- The end of an inspection robot's arm, where its sensor head or a customer's tool is bolted on.
- Tool side: ISO 9409-1-50-4-M6, so 63 diameter, 31.5 bore, four M6 on a 50 circle and a 6 mm dowel hole on it.
- Arm side: a spigot of 71.9 diameter, 12 long, on an 86 collar. Six radial M4 threads at mid-length, from 30° on; a 4 mm pin at 0°, 4 from the collar. The countersunk screws go in from outside.
- A rubber ring of 78.3 bore, stretched to 80, 12 wide, covers those screws, starting at the collar. The head's back wall, 23.5 to 25 mm behind the tool face, must land on it and seal.
- Power leads with 12.2 mm plugs pass through the middle.
- 5 kg of payload and a 2.4 kg head; the joint gives 50 N m at most.
- Rain and dust. 40 a year.

The standard fixes the front and the spigot the back; what remains is the length and the metal between them. I make it 26 mm from collar to tool face. The rubber ring then covers 14 to 26 mm behind that face, and the head's wall lands near its rear end with 1 mm to spare.

The piece is turned from 6061-T6 bar, so that tool bore and socket share an axis. The socket is 72 and 12.5 deep, in an 80 mm body. That leaves 4 mm of wall for the M4 countersinks and a seat for the ring.

Between socket and tool face stand 13.5 mm of metal. The M6 threads go right through it, more than two diameters, which suits aluminium that is screwed often. At 50 N m each screw bears 50 / (4 x 0.025) = 500 N.

The dowel hole is blind, 8.5 deep. A 4.1 mm slot at the rear takes the arm's pin, in line with the dowel.

The model, in CadQuery:

```python
"""Tool flange. z = 0 is its rear face, which meets the arm's collar; the tool face lies at z = -26, and x points to the arm's pin."""

import cadquery as cq

TOOL_FACE = 75
TOOL_PCD, TOOL_D, TOOL_BORE = 50, 63, 31.5  # ISO 9409-1-50-4-M6
TOOL_SCREW = 6
PIN_D = 4
PIN_SLOT = 7
DOWEL_D, DOWEL_L = 6, 16
OUT, BAND, SOCKET, SPIGOT = 49, 80, 72, 12
CLEAR = 4.5
HEAD = 8.96  # ISO 10642, M4

TOOL_L = TOOL_FACE - OUT
FLOOR = -SPIGOT - 0.5


def tool_flange_section():
    """The half section (r, z), with its corners broken."""
    bore, tool, band, socket = TOOL_BORE / 2, TOOL_D / 2, BAND / 2, SOCKET / 2
    return [
        (bore, -TOOL_L + 0.5), (bore + 0.5, -TOOL_L),
        (tool - 0.5, -TOOL_L), (tool, -TOOL_L + 0.5),
        (tool, 7 - TOOL_L),
        (band - 2, 7 - TOOL_L), (band, 9 - TOOL_L),
        (band, -0.3), (band - 0.3, 0),
        (socket + 0.5, 0), (socket, -0.5),
        (socket, FLOOR),
        (bore + 0.5, FLOOR), (bore, FLOOR - 0.5),
    ]


def pin_slot():
    return (
        cq.Workplane("XY", origin=(SOCKET / 2 - 1, 0, -PIN_SLOT))
        .box((BAND - SOCKET) / 2 + 2, PIN_D + 0.1, PIN_SLOT + 1, centered=(False, True, False))
    )


def tool_screw_holes():
    return (
        cq.Workplane("XY", origin=(0, 0, -TOOL_L - 0.5))
        .polarArray(TOOL_PCD / 2, 45, 360, 4)
        .circle(TOOL_SCREW / 2)
        .extrude(TOOL_L + FLOOR + 1)
    )


def dowel_hole():
    depth = DOWEL_L / 2 + 0.5
    pilot = DOWEL_D - 0.2  # the drill goes 0.5 deeper than the reamer, and leaves its point
    return (
        cq.Workplane("XZ", origin=(TOOL_PCD / 2, 0, -TOOL_L))
        .polyline([
            (0, -0.5), (DOWEL_D / 2, -0.5), (DOWEL_D / 2, depth), (pilot / 2, depth),
            (pilot / 2, depth + 0.5), (0, depth + 0.5 + 0.3 * pilot),
        ])
        .close()
        .revolve(360, (0, 0), (0, 1))
    )


def socket_hole():
    """A countersunk hole through the band, along x."""
    mouth = HEAD + 0.6
    depth = (BAND - SOCKET) / 2 + 0.5
    return (
        cq.Workplane("XZ", origin=(BAND / 2, 0, -SPIGOT / 2))
        .polyline([
            (-depth, 0), (-depth, CLEAR / 2), ((CLEAR - mouth) / 2, CLEAR / 2),
            (0.3, mouth / 2 + 0.3), (0.3, 0),
        ])
        .close()
        .revolve(360, (0, 0), (1, 0))
    )


def make_tool_flange():
    flange = (
        cq.Workplane("XZ")
        .polyline(tool_flange_section())
        .close()
        .revolve(360, (0, 0), (0, 1))
        .cut(pin_slot())
        .cut(tool_screw_holes())
        .cut(dowel_hole())
    )
    for angle in range(30, 360, 60):
        flange = flange.cut(socket_hole().rotate((0, 0, 0), (0, 0, 1), angle))
    return flange


result = make_tool_flange()
```
